This is the small fixed surface under a survey drone's tail. It steadies the aircraft in yaw at 18 m/s.

Take as datum a root line in the centre plane that rises 10° toward the tail, with x along it. The keel's surface lies 9 to 13 mm below that line, and the body will be slotted to suit your section. The keel is a wall 5.5 mm thick with a hollow above it, and the body's two halves close on the fin from the sides. A hatch needs everything ahead of x = 5; the body ends near x = 310. The ground, with the aircraft standing, is 45.7 mm below the line at x = 0 and falls away by 0.176 mm for each millimetre aft. Stay above it.

Side load is about 2 N in a full sideslip, plus knocks from stones and car boots. Build rate: 600 a year.

The load is tiny and the knocks are not, so I mould the fin in bead foam. Solid, it comes to about 0.1 litre, or 15 g at 150 g/l; coring it would save too little to be worth a core.

The ground line shapes the outline. The leading edge sweeps back from x = 8 at the root to 141 at the bottom, so the depth grows where the ground falls away. At 70 mm deep the lowest point stays about half a millimetre clear. That is close, and rough ground will scuff it. The trailing edge runs forward from 262 to 155.

The section is symmetric and 5 per cent thick, plus a trailing edge 3.3 mm blunt that the foam can fill. That makes it about 14.5 mm thick at the root, where 9 to 13 mm sits inside the body. Only the 5.5 mm in the keel's wall is glue joint; the rest stands in the hollow. The joint is some 235 mm long, so each flank has about 1300 mm² of glue. The 2 N acts about 25 mm below it, and those 50 N mm put less than 0.01 MPa on the glue.

CAD program (CadQuery, mm):

```python
"""Fin, laid on its side: x runs aft along the root line, y is the depth below it, z the thickness."""

import math
import cadquery as cq

FIN_FOIL = 0.05  # thickness over chord
BLUNT = 3.3  # trailing edges of foam
FIN = [(0, 8, 262), (10, 20, 256), (30, 54, 236), (50, 89, 210), (62, 113, 186), (68, 131, 166), (70, 141, 155)]


def between(rows, x):
    """The row at x, on curves that pass through the given rows and never overshoot them."""
    rates = [[(v - u) / (b[0] - a[0]) for u, v in zip(a, b)] for a, b in zip(rows, rows[1:])]
    slopes = [rates[0], *([2 * p * q / (p + q) if p * q > 0 else 0 for p, q in zip(a, b)] for a, b in zip(rates, rates[1:])), rates[-1]]
    k = min(max(sum(r[0] <= x for r in rows) - 1, 0), len(rows) - 2)
    h = rows[k + 1][0] - rows[k][0]
    t = (x - rows[k][0]) / h
    return [(1 + 2 * t) * (1 - t) ** 2 * a + t * (1 - t) ** 2 * h * p + t * t * (3 - 2 * t) * b + t * t * (t - 1) * h * q
            for a, b, p, q in zip(rows[k], rows[k + 1], slopes[k], slopes[k + 1])]


def even(rows, count):
    """Rows at even steps along the outline: a loft through uneven sections bulges."""
    run = [0]
    for a, b in zip(rows, rows[1:]):
        run.append(run[-1] + math.hypot(b[0] - a[0], max(abs(v - u) for u, v in zip(a[1:], b[1:]))))
    ruled = [(s, *r) for s, r in zip(run, rows)]
    return [between(ruled, run[-1] * k / (count - 1))[1:] for k in range(count)]


def foil_height(chord, share, side):
    """Height over the chord line of a symmetric four-digit aerofoil's upper (side 1) or lower (-1) face."""
    half = 5 * FIN_FOIL * (0.2969 * math.sqrt(share) - 0.126 * share - 0.3516 * share ** 2 + 0.2843 * share ** 3 - 0.1036 * share ** 4)
    return side * (chord * half + BLUNT / 2 * math.sqrt(share))


def foil_wire(y, lead, trail):
    """An aerofoil across y, cut off square at the trailing edge."""
    chord, steps = trail - lead, 12
    points = []
    for k in range(-steps, steps + 1):
        t = k / steps
        share = t * t
        points.append(cq.Vector(lead + chord * share, y, foil_height(chord, share, math.copysign(1, t))))
    return cq.Wire.assembleEdges([
        cq.Edge.makeSpline(points, parameters=list(range(len(points)))),
        cq.Edge.makeLine(points[-1], points[0]),
    ])


fin = cq.Solid.makeLoft([foil_wire(*row) for row in even(FIN, 14)])

result = cq.Workplane(obj=fin)
```
